A mower's cutting unit rises through an opening into the electronics' room. This part closes that opening from above and limits the height lever's turn. 20,000 a year.

- Datum: the cutter's axis and the top of a fixed flange, 144 mm across, with six 3.5 mm screws on a 130 mm circle, one of them straight to the right of the axis.
- A fixed drum stands on the flange: radius 51.4 mm, height 49 mm.
- Inside it a cup moves up and down. Its top is 63 mm high at mid-travel, plus or minus 15 mm, while it turns 30 degrees each way. Its inner radius is 41 mm at least; the motor in it has a radius of 28.5 mm.
- A rib on the cup, 3 mm wide, from a radius of 37.5 to 42.5 mm, reaches the cup's top. At mid-travel it stands straight behind the axis. It must be stopped at both ends of the turn. The hand pushes with up to 50 N at 155 mm.
- Two leads, 3.6 and 3.2 mm, leave through the top, 22 mm behind the axis.
- Space ends 97 mm above the datum.

The highest cup reaches 78 mm, so the ceiling lies at 79.4 mm and the top at 82. The body is a cap of PP-GF30, moulded with a 2.6 mm wall that clears the drum by about 4 mm. Its brim, 3 mm thick, lies on the flange under the six screws.

The stops are the ends of one curved wall that hangs from the ceiling at a radius of 39 mm, between motor and cup. It is left out only where the rib swings. The hand's push becomes 50 × 155 / 39 = 199 N, which runs along the wall, its stiff direction.

The wall hangs down to 36 mm. With the cup at its lowest, at 48 mm, the rib still meets 12 mm of it: 199 N on about 25 mm² is 8 MPa.

Rings and spokes stiffen the flat top, and six ribs brace the brim between its screws. A 13 mm hole passes the leads with room to move.

The model, in FreeCAD:

```python
"""Cutter cover. The origin lies on the cutter's axis, 103 mm below the flange's top; +y points forward."""

import math
import FreeCAD as App
import Part
from FreeCAD import Vector

CUT_HEIGHT = 40
CUT_RANGE = (25, 55)
CUP_TOP = 166
LEAD = 180
LUGS = 6
HEIGHT_TURN = (CUT_RANGE[1] - CUT_HEIGHT) / LEAD * 360
STOP_ANGLE, STOP_RIB, STOP_R = 270, 3, 39
DRUM_Z = 100
DRUM_R = 72
DRUM_PCD = 130
COVER_Z, COVER_TOP, COVER_PORT = DRUM_Z + 3, 185, (0, -22)
CLEAR = 3.9
COVE = 1.5


def tan(degrees):
    return math.tan(math.radians(degrees))


def polar(radius, degrees):
    return radius * math.cos(math.radians(degrees)), radius * math.sin(math.radians(degrees))


def both(half):
    """The right half of an outline, followed by its mirror image."""
    return [*half, *((-c[0], *c[1:]) for c in reversed(half) if c[0])]


def outline(corners, inset=0.0, z=0.0):
    """A closed wire through counterclockwise corners (x, y), moved inward by inset."""
    points = [Vector(x, y, z) for x, y in corners]
    moved = []
    for k, point in enumerate(points):
        u = (point - points[k - 1]).normalize()
        v = (points[(k + 1) % len(points)] - point).normalize()
        moved.append(point + Vector(-u.y - v.y, u.x + v.x, 0) * (inset / (1 + u.dot(v))))
    return Part.makePolygon(moved + moved[:1])


def prism(corners, *levels):
    """A body through an outline at several levels, each (z, inset)."""
    return Part.makeLoft([outline(corners, inset, z) for z, inset in levels], True, True)


def turned(corners):
    """A half section (radius, z, corner radius), revolved about z."""
    points = [Vector(c[0], 0, c[1]) for c in corners]
    bends = []
    for k, corner in enumerate(corners):
        u = (points[k] - points[k - 1]).normalize()
        v = (points[(k + 1) % len(points)] - points[k]).normalize()
        radius = corner[2] if len(corner) > 2 else 0
        if radius:
            lead = math.tan(u.getAngle(v) / 2)
            crown = points[k] + (v - u).normalize() * (radius * (math.hypot(1, lead) - 1))
            bends.append((points[k] - u * (radius * lead), crown, points[k] + v * (radius * lead)))
        else:
            bends.append((points[k], None, points[k]))
    edges = []
    for (start, crown, end), following in zip(bends, bends[1:] + bends[:1]):
        if crown is not None:
            edges.append(Part.Arc(start, crown, end).toShape())
        edges.append(Part.LineSegment(end, following[0]).toShape())
    return Part.Face(Part.Wire(edges)).revolve(Vector(0, 0, 0), Vector(0, 0, 1), 360)


def rod(diameter, z0, z1, at=(0, 0)):
    return Part.makeCylinder(diameter / 2, abs(z1 - z0), Vector(at[0], at[1], min(z0, z1)))


def rib(start, end, root, tip, thickness=1.6):
    """A drafted rib from start to end, with that thickness at its tip."""
    start, end = Vector(*start, 0), Vector(*end, 0)
    run = end - start
    side = Vector(-run.y, run.x, 0).normalize() * (thickness / 2)
    corners = [(p.x, p.y) for p in (start - side, end - side, end + side, start + side)]
    return prism(corners, (root, -abs(tip - root) * tan(0.55)), (tip, 0))


def around(shape, count, start=0.0):
    return [shape.rotated(Vector(0, 0, 0), Vector(0, 0, 1), start + 360 * k / count) for k in range(count)]


def circle_of(diameter, count, start=0.0):
    return [polar(diameter / 2, start + 360 * k / count) for k in range(count)]


def make_cutter_cover():
    """Closes the cutter's well. The ends of a curved wall inside it stop the cup's rib."""
    root, ceiling, tip = COVER_TOP - 1, COVER_TOP - 2.6, CUP_TOP - 27

    # Cover and flange, with a cove where they meet
    foot = 58.5 - 2 * 3 / (COVER_TOP - COVER_Z)
    cover = turned([(0, COVER_Z), (DRUM_R, COVER_Z), (DRUM_R - 0.1, COVER_Z + 3), (foot, COVER_Z + 3, COVE),
                    (56.5, COVER_TOP, 4), (0, COVER_TOP)])

    # Rings and ribs
    ribs = [turned([(r - 0.9, COVER_TOP - 1), (r + 0.9, COVER_TOP - 1), (r + 0.8, COVER_TOP + 4), (r - 0.8, COVER_TOP + 4)]) for r in (36, 51)]
    ribs += around(rib((36, 0), (51, 0), COVER_TOP - 1, COVER_TOP + 3.5), 8, 22.5)
    ribs += around(rib((57, 0), (DRUM_R - 2, 0), COVER_Z + 1, COVER_Z + 14), LUGS, 30)
    ribs += [rib((x, -35), (x, 35), COVER_TOP - 1, COVER_TOP + 3.5) for x in (-10, 10)]
    ribs += [rib((-10, y), (10, y), COVER_TOP - 1, COVER_TOP + 3) for y in (-11, 11)]
    cover = cover.multiFuse(ribs).removeSplitter()

    # Room inside
    depth = COVER_TOP - ceiling
    cover = cover.cut(turned([(0, COVER_Z - depth), (58.5 - depth, COVER_Z - depth),
                              (56.5 - depth, COVER_TOP - depth, 4 - depth), (0, COVER_TOP - depth)]))

    # Stop wall, open where the cup's rib sweeps
    ends = []
    for side in (-1, 1):
        turn = App.Rotation(Vector(0, 0, 1), STOP_ANGLE + side * HEIGHT_TURN)
        points = [turn.multVec(Vector(r, side * (STOP_RIB / 2 + 0.05), 0)) for r in (25, 60)]
        ends.append([(p.x, p.y) for p in points])
    sweep = prism([*ends[0], polar(90, STOP_ANGLE), *reversed(ends[1])], (tip, -(root - tip) * tan(0.55)), (root, 0))
    wall = both([(3.2, root), (3.2, ceiling), (1.4, ceiling, 1.2), (1, tip)])
    cover = cover.fuse(turned([(STOP_R + r, *rest) for r, *rest in wall]).cut(sweep)).removeSplitter()

    # Screw holes and port
    holes = [rod(CLEAR, COVER_Z, COVER_Z + 3, p) for p in circle_of(DRUM_PCD, LUGS)]
    holes.append(rod(13, COVER_TOP - 3, COVER_TOP, COVER_PORT))
    return cover.cut(holes).removeSplitter()


result = make_cutter_cover()
Part.show(result)
```
